The height hold of an indoor quadcopter relies on a pressure sensor on its circuit board. Gusts from the rotors and stray light both upset the reading, so the sensor needs a cover that still lets slow pressure changes through.

- Sensor: 2.5 × 2.0 mm, with its flat lid 0.95 mm above the board. A vent 0.3 mm across lies 0.7 and 0.5 mm off the lid's middle.
- The nearest connector stands 3.7 mm from the sensor's middle.
- The cover is placed by hand and stays on through falls and vibration.
- It may not seal the vent.
- 100,000 a year; it should cost next to nothing.

Open-cell foam does both jobs: it slows gusts and shades the vent, while air seeps through its pores. A plain block can be die-cut from sheet, which is the cheapest way to make it.

I make it 5 × 5 mm and 2 mm thick. It overhangs the sensor by 1.25 mm on two sides and 1.5 mm on the others, so a slightly crooked placement still covers the vent. Its edge stays 1.2 mm from the connector. Corners of 0.5 mm radius suit the die.

The sheet has no adhesive film, because a film would close the vent. Two dots of glue at the edge of the lid hold the block instead. The vent's rim lies only 0.35 mm from the nearest edge, so the dots, about 0.5 mm across, go on the two corners either side of the vent's own corner, where they stay clear of it.

CAD program (build123d, mm):

```python
"""Barometer foam."""

from build123d import *

FOAM_SIZE = (5, 5, 2)
size = FOAM_SIZE

with BuildPart() as pad:
    with BuildSketch():
        RectangleRounded(*size[:2], 0.5)
    extrude(amount=size[2])

result = pad.part
```
